The upper half of a folding quadcopter's body covers the flight board and holds the front arms down. Coordinates: x from the centre plane, y rearward, z up from the floor.
- Lower shell: joint at z 37.3 from y −45.5 to −12.6, then z 10.6 to the tail at y 43.4. Ahead of y −45.5 it falls through z 35.6 at y −51, 33.4 at −56, 31.8 at −60 and 30.6 at −66. The nose ends at y −68.3.
- Battery tray: it reaches 15.7 mm to each side and up to z 20.8, from y −13 to 43.2, and the battery leaves its bay through the tail. The tray's roof runs on forward to y −27, 13.6 mm to each side. From y 23.9 its wings lie on the lower shell, up to z 11.8, and the top shell stands on them.
- Rear arm journals come up through the wings at (±22.6, 34), to z 12.2. Two 0.8 mm motor leads leave each and rise beside the tray.
- Six 1.4 mm tapping screws rise at (±11.6, −46), (±10.8, −24) and (±18.2, 40.7). The parts they clamp end at z 20.8, and at z 11.8 for the rear pair.
- Front arm journals, 8.4 mm across, stand at (±20.8, −37.2) from z 36.4 to 38.1. Each pushes 4.5 N sideways and 0.6 N up. Two 0.8 mm motor leads leave its top toward the middle.
- A power switch at (0, −14) has its top at z 37.6 and needs 0.25 mm of travel at 1.6 N. The user works it from outside.
- Folded arms limit the half width to 18.5 mm from y −12 to 22.
- The board needs cooling air.
- 200,000 a year.

The shell must clamp, bear two hinges and pass a finger's push, all in one piece. ABS, injection moulded with 1.2 mm walls, does that; the flanks have 0.7° of draft.

Bosses hang from the roof to meet the clamped parts, with 1.1 mm pilots for the screws. Rings with an 8.6 mm bore take the front arm journals, leaving 0.2 mm of play, and their feet stop 0.1 mm above the arms' shoulders. The rear journals turn in the tray's wings, which the shell holds down.

The power button is a tongue of the shell itself. A 0.6 mm slit frees a disc 7.2 mm across, and its neck, 3.2 mm wide and thinned to 0.9 mm, is the spring. A stem under the disc ends 0.05 mm above the switch.

Behind it, seven long slots and a row of louvres on each side let air to the board. A rib across their underside ties the bars together. The waist stays inside the folded arms. Two small side ports need a slide each.

The model, in CadQuery:

```python
"""Top shell."""

import cadquery as cq
from math import cos, hypot, radians, tan

WALL = 1.2
THIN = 1.0
DRAFT, BODY_DRAFT = 1.0, 0.7
PILOT_D = 1.1
BOSS_D = 3.2
FRONT_PIVOT = (20.8, -37.2)
FRONT_Z = 37
REAR_PIVOT = (22.6, 34)
REAR_Z = 14.8
FRONT_NECK_DROP = 0.6
FRONT_KNUCKLE_Z, REAR_KNUCKLE_Z = -FRONT_NECK_DROP, -4.3
JOURNAL_D = 8.4
JOURNAL_PLAY = 0.2
END_PLAY = 0.1
EAR_R = 6.2
RING_R = 5.5
RING_NOTCH_W = 2.2
NOSE_Y = -68.3
TAIL_Y = 43.4
DECK_Z = REAR_Z + REAR_KNUCKLE_Z + END_PLAY  # the shells meet here behind the shoulders
EAVE_Z = FRONT_Z + 0.3  # and here under the shoulders
SEAM = [(-70, 30.2), (-66, 30.6), (-60, 31.8), (-56, 33.4), (-51, 35.6), (-45.5, EAVE_Z), (-12.6, EAVE_Z), (-11.4, DECK_Z), (46, DECK_Z)]
CANOPY_ROWS = [(-68.6, 31.9, 7.4, 31.8, 8.4, 31.8, 10.4, 31.1, 0.6, 0), (-66, 33, 8.8, 32.8, 10, 32.8, 15, 31.5, 0.6, 0),
               (-63, 34.1, 9.8, 33.8, 11.2, 34, 19.3, 32, 0.6, 0),
               (-60, 35.2, 10.4, 34.8, 12.1, 35.7, 22.2, 32.7, 0.65, 0), (-56, 36.8, 11, 36.3, 13.3, 38.2, 24.3, 34.3, 0.7, 0),
               (-51, 38.4, 11.5, 37.9, 14.4, 40.5, 26, 36.4, 0.7, 0),
               (-45, 39.8, 12, 39.3, 15.2, 42, 27.3, 38, 0.7, 0), (-38, 40.9, 12.6, 40.3, 15.6, 42.6, 27.9, 38.1, 0.7, 0),
               (-31, 41.5, 13.1, 40.8, 15.8, 42.4, 27.4, 38.1, 0.65, 0),
               (-25, 41.8, 13.4, 40.9, 15.7, 41.8, 25.3, 38.1, 0.55, 0), (-19, 42, 13.5, 40.9, 15.3, 41.1, 21.3, 38.1, 0.4, 0),
               (-13, 42, 13.5, 40.8, 15, 40.6, 17.5, 38, 0.2, 0),
               (-6, 42, 13.5, 40.7, 15, 40.4, 17, 37.8, 0.15, 0), (2, 41.7, 13.5, 40.5, 15, 40.2, 17, 37.6, 0.15, 0),
               (16, 40.5, 13, 39.4, 14.5, 39.1, 16.7, 36.6, 0.15, 0.3),
               (28, 38.9, 12.2, 37.9, 13.7, 37.6, 16, 35.2, 0.15, 1), (34, 37.8, 11.4, 36.9, 12.9, 36.6, 15.1, 34.3, 0.15, 1.4),
               (44, 35, 6.8, 34.5, 8.3, 34.2, 10.4, 32.2, 0.15, 1.6)]
CANOPY_FOOT_Z, CANOPY_SECTIONS, LIP_Z, OVERHEAD = 8, 40, 31.4, 46  # OVERHEAD: a level just above the shell
TAIL_BOX_Y, TAIL_BOX_HALF_W, TAIL_BOX_Z, EAR_TOP = 28.6, 18.2, 25.2, 18.4
GRILLE_Y, GRILLE_SLOTS, GRILLE_PITCH, GRILLE_SLOT_W = (-1, 30), 7, (2.6, 2.3), 1  # front and rear
GRILLE_HALF_W, GRILLE_TIE = (13.3, 11), (14.5, 37.4)  # the tie under the slots: y and z
LOUVRE_Y, LOUVRE_PITCH, LOUVRE_COUNT, LOUVRE_W, LOUVRE_ANGLE = -0.8, 3.2, 7, 1.7, 25
BUTTON_Y, BUTTON_R, BUTTON_GAP, BUTTON_NECK_W, BUTTON_ROOT_Y = -14, 3.6, 0.6, 3.2, -7.6
BUTTON_T = 0.9
BUTTON_STEM_D = 2
BUTTON_PLAY = 0.05
SIDE_PORT, SIDE_PORT_D = (-3.7, 27), 3
GROOVE_W, GROOVE_DEPTH = 0.5, 0.3
NOSE_PANEL = [(14.8, -61.3, 0.6), (19.6, -59.8, 3), (22.6, -52.6, 1.5), (16.9, -51, 1.5)]
NOSE_LINE = [(15, -61.2), (9, -62.4), (0, -62.8)]
CHIN_Z = 23
FRONT_WELL, MID_WELL, REAR_WELL = (11.6, -46), (10.8, -24), (18.2, 40.7)
BAY_HALF_W = 14.6
BAY_Z = 19.7
TRAY_T = 1.1
WING_Y = 23.9
TRAY_Z, TRAY_HALF_W = BAY_Z + TRAY_T, BAY_HALF_W + TRAY_T
BOARD_Z = 23.6
BOARD_T = 1
BOARD_TOP = BOARD_Z + BOARD_T
SWITCH_H = 13
SHOULDER_RIB = [(15.4, -29.5), (17, -20), (17, -17), (16, -17), (16, -20), (14.4, -29.5)]


def both(*places):
    """The places and their mirror images on the drone's right side."""
    return [(side * p[0], *p[1:]) for p in places for side in (1, -1)]


def mirrored(half):
    """A whole outline from its left half."""
    return [*half, *((-p[0], *p[1:]) for p in reversed(half) if p[0])]


def rect(x0, x1, y0, y1):
    return [(x0, y0), (x1, y0), (x1, y1), (x0, y1)]


def slab(points, z0, z1, draft=0):
    """The outline extruded from z0 up to z1, toward which it narrows by the draft."""
    return cq.Workplane("XY", origin=(0, 0, z0)).polyline(points).close().extrude(z1 - z0, taper=draft)


def across(points, half_w=60):
    """A side view (y, z) extruded across the drone."""
    return cq.Workplane("YZ").polyline(points).close().extrude(half_w, both=True)


def pins(places, d, z0, z1, draft):
    """Round posts, d across at z0, that narrow toward z1 by the draft."""
    height = abs(z1 - z0)
    return cq.Workplane(obj=cq.Compound.makeCompound([
        cq.Solid.makeCone(d / 2, d / 2 - slope(height, draft), height, cq.Vector(x, y, z0), cq.Vector(0, 0, z1 - z0))
        for x, y in places]))


def holes(places, d, z0, z1):
    """Round holes from z0 up to z1."""
    return cq.Workplane("XY", origin=(0, 0, z0)).pushPoints(places).circle(d / 2).extrude(z1 - z0)


def slope(height, angle=DRAFT):
    return height * tan(radians(angle))


def row_at(rows, s):
    """The row at s, on curves that pass through the given rows and never overshoot them."""
    k = min(max(sum(r[0] <= s for r in rows) - 1, 0), len(rows) - 2)
    rates = [[(b - a) / (q[0] - p[0]) for a, b in zip(p, q)] for p, q in zip(rows, rows[1:])]
    slopes = [rates[0], *([2 * a * b / (a + b) if a * b > 0 else 0 for a, b in zip(p, q)] for p, q in zip(rates, rates[1:])), rates[-1]]
    h = rows[k + 1][0] - rows[k][0]
    t = (s - rows[k][0]) / h
    return [(1 + 2 * t) * (1 - t) ** 2 * a + t * (1 - t) ** 2 * h * p + t * t * (3 - 2 * t) * b + t * t * (t - 1) * h * q
            for a, b, p, q in zip(rows[k], rows[k + 1], slopes[k], slopes[k + 1])]


def inset(points, walls):
    """The inner points of a line, moved to its right by their walls."""
    ways = [(cq.Vector(*b) - cq.Vector(*a)).normalized() for a, b in zip(points, points[1:])]
    normals = [cq.Vector(w.y, -w.x) for w in ways]
    moved = [cq.Vector(*p) + (a + b) * (wall / (1 + a.dot(b))) for p, a, b, wall in zip(points[1:], normals, normals[1:], walls)]
    return [(p.x, p.y) for p in moved]


def canopy_points(y):
    """The left half of the top shell's section: crown, valley, ridge, the shoulder's control point, rim and foot."""
    _, crown, valley_x, valley_z, ridge_x, ridge_z, rim_x, rim_z, full, lean = row_at(CANOPY_ROWS, y)
    shoulder = (ridge_x + (rim_x - ridge_x) * (1 + full) / 2, rim_z + (ridge_z - rim_z) * (1 + full) / 2)
    foot = (rim_x + lean + slope(rim_z - CANOPY_FOOT_Z, BODY_DRAFT), CANOPY_FOOT_Z)
    return [(0, 2 * crown - valley_z), (valley_x, valley_z), (ridge_x, ridge_z), shoulder, (rim_x, rim_z), foot]


def canopy_section(y, wall):
    points, ahead = canopy_points(y), canopy_points(y + 0.1)
    line = [(-points[1][0], points[1][1]), *points, (points[-1][0], 0)]
    steps = inset(line, [1] * len(points))
    rates = [((q[0] - p[0]) * (s[0] - p[0]) + (q[1] - p[1]) * (s[1] - p[1])) / hypot(s[0] - p[0], s[1] - p[1]) / 0.1 for p, q, s in zip(points, ahead, steps)]
    crown, valley, ridge, shoulder, rim, foot = inset(line, [wall * hypot(1, rate) for rate in rates])
    foot = (max(foot[0], rim[0] + slope(rim[1] - CANOPY_FOOT_Z, BODY_DRAFT)), CANOPY_FOOT_Z - wall)
    left, right = ([cq.Vector(side * x, y, z) for x, z in (valley, ridge, shoulder, rim, foot)] for side in (1, -1))
    return cq.Wire.assembleEdges([
        cq.Edge.makeBezier([right[0], cq.Vector(0, y, crown[1]), left[0]]),
        cq.Edge.makeLine(left[0], left[1]),
        cq.Edge.makeBezier(left[1:4]),
        cq.Edge.makeLine(left[3], left[4]),
        cq.Edge.makeLine(left[4], right[4]),
        cq.Edge.makeLine(right[4], right[3]),
        cq.Edge.makeBezier(right[3:0:-1]),
        cq.Edge.makeLine(right[1], right[0]),
    ])


def canopy(wall=0):
    """The top shell's outer body or, with a wall, the room so far inside it."""
    y0, y1 = NOSE_Y + wall if wall else CANOPY_ROWS[0][0], CANOPY_ROWS[-1][0] + wall
    sections = [canopy_section(y0 + (y1 - y0) * k / (CANOPY_SECTIONS - 1), wall) for k in range(CANOPY_SECTIONS)]
    return cq.Workplane(obj=cq.Solid.makeLoft(sections))


def tail_end():
    """Side view of all that lies behind the tail's drafted face."""
    y = TAIL_Y
    return [(y - slope(10), DECK_Z - 10), (y, DECK_Z), (y - slope(40), DECK_Z + 40), (60, DECK_Z + 40), (60, DECK_Z - 10)]


def rear_ear(z0, z1, wall=0):
    """The left rear hinge housing, whose flanks lie at 30 degrees."""
    x, y, r = *REAR_PIVOT, EAR_R - wall
    root = slope(x + 2 * r - BAY_HALF_W, 30)
    touch_x, touch_y = x + r / 2, r * cos(radians(30))
    return (
        cq.Workplane("XY", origin=(0, 0, z0))
        .moveTo(BAY_HALF_W, y - root)
        .lineTo(touch_x, y - touch_y)
        .threePointArc((x + r, y), (touch_x, y + touch_y))
        .lineTo(BAY_HALF_W, y + root)
        .close()
        .extrude(z1 - z0, taper=BODY_DRAFT)
    )


def tail_box(wall=0):
    """The step over the rear hinges, through which the motor leads rise."""
    half_w, top = TAIL_BOX_HALF_W - wall, TAIL_BOX_Z - wall
    return (
        slab(rect(-half_w, half_w, TAIL_BOX_Y + wall, 50), DECK_Z - 1, top, DRAFT)
        .faces(">Z").edges().chamfer(0.8 - wall / 2)
    )


def top_room(wall):
    """All the room inside the top shell."""
    return (
        canopy(wall)
        .union(tail_box(wall))
        .union(rear_ear(DECK_Z - 2, EAR_TOP - wall, wall * 0.85).mirror("YZ", union=True))
        .cut(across([(TAIL_Y - wall + slope(20), -10), (TAIL_Y - wall - slope(40), 50), (60, 50), (60, -10)]))
    )


def outlined(points, width):
    """A band of that width along the inside of a polygon; a point's third number rounds its corner."""
    face = cq.Face.makeFromWires(cq.Wire.makePolygon([cq.Vector(x, y, 0) for x, y, _ in points], close=True))
    for x, y, radius in points:
        corner = min(face.Vertices(), key=lambda v: hypot(v.X - x, v.Y - y))
        face = face.fillet2D(radius, [corner])
    outline = face.outerWire()
    return cq.Face.makeFromWires(outline, outline.offset2D(-width))


def grille_edge(y, aside):
    """A point so far inside the grille's left edge."""
    return GRILLE_HALF_W[0] + (GRILLE_HALF_W[1] - GRILLE_HALF_W[0]) * (y - GRILLE_Y[0]) / (GRILLE_Y[1] - GRILLE_Y[0]) - aside, y


def grille():
    """Long slots in the middle, and a row of slanted louvres down each side."""
    (y0, y1), w, reach = GRILLE_Y, GRILLE_SLOT_W / 2, 3.9
    z0 = EAVE_Z - 3
    slots = cq.Workplane("XY", origin=(0, 0, z0))
    for k in range(-(GRILLE_SLOTS // 2), GRILLE_SLOTS // 2 + 1):
        x0, x1 = k * GRILLE_PITCH[0], k * GRILLE_PITCH[1]
        slots = slots.polyline([(x0 - w, y0), (x0 + w, y0), (x1 + w, y1), (x1 - w, y1)]).close()
    for k in range(LOUVRE_COUNT + 2):
        y = LOUVRE_Y + k * LOUVRE_PITCH + (k >= LOUVRE_COUNT)
        inner, rise = reach - 0.15 * k, slope(reach - 1, LOUVRE_ANGLE)
        louvre = [grille_edge(y, inner), grille_edge(y + rise, 0.9), grille_edge(y + rise + LOUVRE_W, 0.9), grille_edge(y + LOUVRE_W, inner)]
        slots = slots.polyline(louvre).close()
        slots = slots.polyline([(-px, py) for px, py in reversed(louvre)]).close()
    return slots.extrude(OVERHEAD - z0)


def keyhole(gap, root_y):
    """The power button, grown by the gap, with its neck up to root_y."""
    return (
        holes([(0, BUTTON_Y)], 2 * (BUTTON_R + gap), EAVE_Z, OVERHEAD)
        .union(slab(rect(-BUTTON_NECK_W / 2 - gap, BUTTON_NECK_W / 2 + gap, BUTTON_Y, root_y), EAVE_Z, OVERHEAD))
    )


def panel_lines():
    """Two panels on the shoulders, the line that joins them over the nose, and the border of the grille."""
    z0 = CHIN_Z + 8
    panel = cq.Solid.extrudeLinear(outlined(NOSE_PANEL, GROOVE_W), cq.Vector(0, 0, OVERHEAD - z0))
    line = mirrored(NOSE_LINE)
    front, rear = GRILLE_Y[0], GRILLE_Y[1] + 1.5
    border = (
        slab(mirrored([grille_edge(front, -GROOVE_W), grille_edge(rear + GROOVE_W, -GROOVE_W)]), z0, OVERHEAD)
        .cut(slab(mirrored([grille_edge(front - 1, 0), grille_edge(rear, 0)]), z0, OVERHEAD))
    )
    return (
        cq.Workplane(obj=panel)
        .translate((0, 0, z0))
        .mirror("YZ", union=True)
        .union(slab([*line, *((x, y + GROOVE_W) for x, y in reversed(line))], z0, OVERHEAD))
        .union(border)
    )


def tray_room():
    """What the top shell leaves free for the tray's wings and shoulders, and for the mouth of the bay."""
    return (
        slab(rect(-40, 40, WING_Y - 0.1, 60), DECK_Z - 1, DECK_Z + WALL)
        .union(slab(rect(-TRAY_HALF_W - 0.1, TRAY_HALF_W + 0.1, WING_Y - 4, TAIL_Y + 0.4), DECK_Z - 1, TRAY_Z, BODY_DRAFT))
    )


def hinge_ring():
    """The left front arm's upper bearing, which nests in the lower shell; its notch lets the motor leads out."""
    x, y = FRONT_PIVOT
    z0 = FRONT_Z + FRONT_KNUCKLE_Z + END_PLAY
    grown = slope(OVERHEAD - z0, BODY_DRAFT)

    def bar(half_w, growth, length):
        return (
            cq.Workplane("YZ", origin=(x, 0, 0))
            .polyline([(y - half_w, z0), (y + half_w, z0), (y + half_w + growth, OVERHEAD), (y - half_w - growth, OVERHEAD)])
            .close()
            .extrude(length)
        )

    return (
        pins([FRONT_PIVOT], 2 * RING_R, z0, OVERHEAD, -BODY_DRAFT)
        .union(bar(3.6, grown, 2 * RING_R))
        .cut(pins([FRONT_PIVOT], JOURNAL_D + JOURNAL_PLAY, z0, OVERHEAD, BODY_DRAFT))
        .cut(bar(RING_NOTCH_W / 2, -grown, -2 * RING_R))
    )


ears = rear_ear(DECK_Z - 1, EAR_TOP).faces(">Z").edges().chamfer(0.6).mirror("YZ", union=True)

grooves = panel_lines().cut(canopy(GROOVE_DEPTH))

# bosses and ribs, which end inside the wall
hanging = (
    pins(both(FRONT_WELL, MID_WELL), BOSS_D + 2 * slope(OVERHEAD - TRAY_Z, BODY_DRAFT), OVERHEAD, TRAY_Z, BODY_DRAFT)
    .union(slab(SHOULDER_RIB, EAVE_Z, OVERHEAD).mirror("YZ", union=True))
    .union(slab(rect(-GRILLE_HALF_W[0], GRILLE_HALF_W[0], GRILLE_TIE[0], GRILLE_TIE[0] + THIN), GRILLE_TIE[1], OVERHEAD))
    .union(hinge_ring().mirror("YZ", union=True))
    .union(pins([(0, BUTTON_Y)], BUTTON_STEM_D, OVERHEAD, BOARD_TOP + SWITCH_H + BUTTON_PLAY, DRAFT))
    .intersect(canopy(WALL * 0.7))
)

# thins the button's neck, which is its spring
hollow = (
    slab(rect(-BUTTON_R - 2 * BUTTON_GAP, BUTTON_R + 2 * BUTTON_GAP, BUTTON_Y + BUTTON_STEM_D, BUTTON_ROOT_Y + THIN), EAVE_Z, OVERHEAD)
    .intersect(canopy(BUTTON_T))
)

room = top_room(WALL).cut(
    pins(both(REAR_WELL), BOSS_D + 2 * slope(TAIL_BOX_Z - DECK_Z), TAIL_BOX_Z + 1, DECK_Z - 3, DRAFT)
)

shell = (
    canopy()
    .union(tail_box())
    .union(ears)
    .cut(across([*SEAM, (46, 0), (-70, 0)]))
    .cut(across(tail_end()))
    .cut(across([(-70, CHIN_Z), (NOSE_Y, CHIN_Z), (NOSE_Y, LIP_Z), (NOSE_Y + 2, LIP_Z + 2), (-70, LIP_Z + 2)]))  # the lip
    .cut(room)
    .cut(tray_room())
    .cut(grille())
    .cut(hollow)
    .cut(keyhole(BUTTON_GAP, BUTTON_ROOT_Y).cut(keyhole(0, 0)))  # the button is a tongue of the shell
    .cut(grooves)
    .union(hanging)
    .cut(cq.Workplane("YZ").center(*SIDE_PORT).circle(SIDE_PORT_D / 2).extrude(20, both=True))
    .cut(holes(both(FRONT_WELL, MID_WELL), PILOT_D, TRAY_Z, TRAY_Z + 4.5))
    .cut(holes(both(REAR_WELL), PILOT_D, DECK_Z, DECK_Z + WALL + 4.3))
)

result = shell
```
